- Top of a toy robot's round head. It covers a pinion that spins at 8,000 rpm, and children take it off by hand to reach that drive.
- Datum: the head's flat top and its axis. The head continues a sphere of 37.5 mm radius, centred 23 mm below.
- The pinion is 6.3 mm across and ends 5.6 mm up.
- The top is a 1.2 mm plate with two opposite slots, 18.9 to 21.1 mm from the axis. Each runs from a flat end, 8.7 mm off the centreline, round to 70 degrees. Across the centreline, at radius 20, each side has a detent hole 1.9 mm long and 2.6 mm wide; it reaches 0.7 mm toward the slot and 1.2 mm away from it.
- Free depth under the plate near the slots: 4.5 mm below the datum.
- Pulls on the toy's cord jerk the head anticlockwise; the cap must stay on.
- 50,000 a year.

A jerk anticlockwise leaves the cap behind, which is a clockwise twist of the cap on the head. So I make clockwise the locking way, and each pull drives the hooks against the solid ends of their slots.

The cap is a 1.5 mm ABS dome with two hooks. Each drops through its slot and, after a 33 degree twist, has a foot 1.6 mm thick under the plate. A 0.6 mm ridge on the foot springs into the detent hole. To pass the plate the foot bends 0.45 mm over about 8.8 mm: 1.5 × 1.6 × 0.45 / 8.8² = 1.4 % strain, fit for repeated use. The ridge slopes at 30 degrees to lock and 45 to open, so it closes more easily than it opens.

The room above each foot is open sideways, and one slide from each side forms it. Panel lines 0.3 mm deep decorate the outside.

The part in build123d (millimetres):

```python
"""Cap. Z is 0 at the head's underside, 28.4 mm below its flat top."""

import math
from build123d import *

WALL = 1.5
DRAFT = 1
UNDER_CATCH = 0.15  # between the head's top plate and the hooks' feet
LEAD = 0.3  # lead-in chamfer
GROOVE_W, GROOVE_DEPTH = 0.4, 0.3  # engraved lines


def lean(height, angle=DRAFT):
    return abs(height) * math.tan(math.radians(angle))


def polar(r, angle):
    return r * math.cos(math.radians(angle)), r * math.sin(math.radians(angle))


HEAD_R = 35
TOP_Z = 28.4
DOME_R, DOME_Z, CAP_LAND = 37.5, 5.4, 0.6
PANELS, PANEL_R, PANEL_START, PANEL_SLANT, CROWN_RING_R = 20, 24, 9.5, 7.7, 10
ROOF_Z = 27.2
HOOK_R, HOOK_W, HOOK_T = 20, 2, 1.6  # the cap's twist lock
HOOK_FOOT = (-6, 26)
HOOK_LEG = 10
RIDGE_H, RIDGE_TOP, RIDGE_ON, RIDGE_OFF = 0.6, 0.4, 30, 45  # its detent, with the slopes to lock and to open: 7 N at the cap's rim
ARC = "arc"  # marks a point that an arc runs through


def outline(*points):
    """A closed outline in the open sketch, anticlockwise whichever way it is listed."""
    if sum(a[0] * b[1] - a[1] * b[0] for a, b in zip(points, points[1:] + points[:1])) < 0:
        points = points[::-1]
    with BuildLine() as line:
        for last, point, following in zip(points[-1:] + points[:-1], points, points[1:] + points[:1]):
            if len(point) == 3:
                ThreePointArc(last, point[:2], following)
            elif len(last) == 2:
                Line(last, point)
    make_face(line.edges())


def pad(z0, z1, draft=DRAFT, mode=Mode.ADD, on=Plane.XY, sketch=None):
    """Extrudes the last sketch from z0 to z1, narrowing toward z1."""
    prisms = extrude(sketch, abs(z1 - z0), mode=Mode.PRIVATE).solids()
    if draft:
        prisms = [prism.draft(prism.faces().filter_by(Plane.XY, reverse=True), Plane.XY, draft) for prism in prisms]
    add([on.location * Pos(0, 0, z0) * (prism if z1 > z0 else prism.mirror(Plane.XY)) for prism in prisms], mode=mode)


def turned(*points, arc=(0, 360), mode=Mode.ADD, on=Plane.XY):
    """Revolves an outline of (radius, z) about Z."""
    with BuildSketch(Plane.XZ) as section:
        outline(*points)
    solid = revolve(section.sketch, Axis.Z, arc[1] - arc[0], mode=Mode.PRIVATE)
    add(on.location * Rot(0, 0, arc[0]) * solid, mode=mode)


def strip(x, y, mode=Mode.ADD):
    Polygon((min(x), min(y)), (max(x), min(y)), (max(x), max(y)), (min(x), max(y)), mode=mode)


def on_dome(z, r=DOME_R):
    return math.sqrt(r * r - (z - DOME_Z) ** 2), z


def dome_height(r, sphere=DOME_R):
    return DOME_Z + math.sqrt(sphere * sphere - r * r)


CAP_R = on_dome(TOP_Z + CAP_LAND)[0]
HOOK_STOP = polar(HOOK_R, HOOK_FOOT[1])[1]


def hook_throats():
    """The room over both feet of the cap's hooks, in which the head's top plate lies."""
    foot, top = ROOF_Z - UNDER_CATCH, RIDGE_TOP / 2
    with BuildPart() as throats:
        with BuildSketch(Plane.YZ.offset(HOOK_R - 4)):
            strip((polar(HOOK_R, HOOK_FOOT[0])[1] - 1, HOOK_STOP), (foot, TOP_Z))
            Polygon((-top - lean(RIDGE_H, 90 - RIDGE_ON), foot), (top + lean(RIDGE_H, 90 - RIDGE_OFF), foot), (top, foot + RIDGE_H), (-top, foot + RIDGE_H),
                    mode=Mode.SUBTRACT)
        throat = extrude(amount=2 * HEAD_R, mode=Mode.PRIVATE)
        with PolarLocations(0, 2):
            add(throat)
    return throats.part


inner, floor = DOME_R - WALL, DOME_R - GROOVE_DEPTH
rim_r = on_dome(TOP_Z)[0]
with BuildPart() as lines:
    with BuildSketch():
        for r in (PANEL_R, CROWN_RING_R):
            Circle(r + GROOVE_W / 2)
            Circle(r - GROOVE_W / 2, mode=Mode.SUBTRACT)
        a, b = Vector(polar(PANEL_R, 0)), Vector(polar(rim_r, PANEL_SLANT))
        side = (b - a).normalized().rotate(Axis.Z, 90) * GROOVE_W / 2
        with PolarLocations(0, PANELS, PANEL_START):
            Polygon(a - side, b - side, b + side, a + side)
    pad(TOP_Z, DOME_Z + DOME_R, 0)
    with Locations((0, 0, DOME_Z)):
        Sphere(floor, mode=Mode.SUBTRACT)
with BuildPart() as cap:
    turned((0, DOME_Z + DOME_R), (*on_dome(TOP_Z + 10), ARC), on_dome(TOP_Z + CAP_LAND), (CAP_R, TOP_Z), on_dome(TOP_Z, inner),
           (*on_dome(TOP_Z + 10, inner), ARC), (0, DOME_Z + inner))
    add(lines.part, mode=Mode.SUBTRACT)
    # Two hooks twist clockwise under the head's top plate, and the ridge on each long foot springs into a hole
    r0, r1, foot = HOOK_R - HOOK_W / 2, HOOK_R + HOOK_W / 2, ROOF_Z - UNDER_CATCH - HOOK_T
    with PolarLocations(0, 2):
        turned((r0 + LEAD, foot), (r1 - LEAD, foot), (r1, foot + LEAD), (r1, TOP_Z), (r1 + 0.1, dome_height(r1, inner) + 0.3),
               (r0 - 0.1, dome_height(r0, inner) + 0.3), (r0, TOP_Z), (r0, foot + LEAD), arc=(HOOK_FOOT[0], HOOK_FOOT[1] + HOOK_LEG))
    add(hook_throats(), mode=Mode.SUBTRACT)

result = cap.part
```
